- Two jobs at the top of a robot's lifting column: strike the end buffer if the column overruns downward, and give the hoist a hold during assembly.
- Column: steel tube, wall 4. Datum: its face toward the beam, at the tube's upper end.
- Buffer: button 25 mm across, axis 22.5 mm out from the face and 12 mm left of the face's middle, seen from the beam. Contact must come exactly 152 mm below the tube's end.
- Stopping force: 12.6 kN upward, rare.
- Hoist: shackle with a 16 mm pin, up to 2 kN, hooked on outside the buffer's line.
- Nothing may rise above the tube's end, where a cap goes on.
- Indoor use, 60 a year.

Both loads act in one upright plane, so a single plate on edge carries them. I laser-cut it from 20 mm S235 and weld it to the tube. The eye is finished by drilling.

The lower edge is the striking heel. It reaches 36 mm out, just past the button's far side at 35. The plate is 144 mm tall and ends 8 mm below the tube's end. This height spreads the blow over the thin wall: with two fillets of 3.5 mm throat, shear is 12,600 / (2 x 3.5 x 144) = 12.5 N/mm². The blow also tips the plate with 12.6 x 22.5 = 284 N m, which the tall seam takes as a long lever.

At the top a nose 36 mm high reaches 73 mm out. Its 17 mm eye lies 55 mm from the face, beyond the heel, and leaves 9.5 mm of steel round the pin.

CAD program (FreeCAD, mm):

```python
"""Stop horn. Its heel meets the upper buffer; the eye in its nose takes the 16 pin of the hoist's shackle.

Drawn lying flat: the origin is on the column's face at the heel's lower edge, 152 below the tube's end; x points out from the face, y up the column.
"""

import math
import FreeCAD as App
import Part
from FreeCAD import Vector

PLATE_T = 20
BUFFER_STROKE = 48
OVERRUN = 5
LIFT = (-1590, 10)
ANVIL_OUT = 36
BEAM_Z = 510
HEAD_HIGH = 160
DOG_T = 15
HORN_Z = BEAM_Z + HEAD_HIGH + DOG_T - LIFT[0] + OVERRUN + BUFFER_STROKE
HORN_TOP, HORN_NOSE, HORN_NOSE_H, HORN_EYE = 2472, 73, 36, 17


def outline(points, radii, z):
    """A face through the points at height z, with a radius for each corner."""
    stops = [Vector(x, y, z) for x, y in points]
    arcs = []
    for before, p, after, radius in zip(stops[-1:] + stops, stops, stops[1:] + stops[:1], radii):
        if not radius:
            arcs.append([p])
            continue
        a, b = (before - p).normalize(), (after - p).normalize()
        half = a.getAngle(b) / 2
        run = radius / math.tan(half)
        middle = p + (a + b).normalize() * (radius / math.sin(half) - radius)
        arcs.append([p + a * run, middle, p + b * run])
    edges = []
    for arc, following in zip(arcs, arcs[1:] + arcs[:1]):
        if len(arc) == 3:
            edges.append(Part.Arc(*arc).toShape())
        edges.append(Part.LineSegment(arc[-1], following[0]).toShape())
    return Part.Face(Part.Wire(edges))


top, eye = HORN_TOP - HORN_Z, HORN_NOSE_H / 2
points = [(0, 0), (ANVIL_OUT, 0), (ANVIL_OUT, top - HORN_NOSE_H), (HORN_NOSE, top - HORN_NOSE_H), (HORN_NOSE, top), (0, top)]
horn = outline(points, [0, 2, 6, 10, 6, 0], -PLATE_T / 2).extrude(Vector(0, 0, PLATE_T))
horn = horn.cut(Part.makeCylinder(HORN_EYE / 2, PLATE_T, Vector(HORN_NOSE - eye, top - eye, -PLATE_T / 2)))

result = horn
Part.show(result)
```
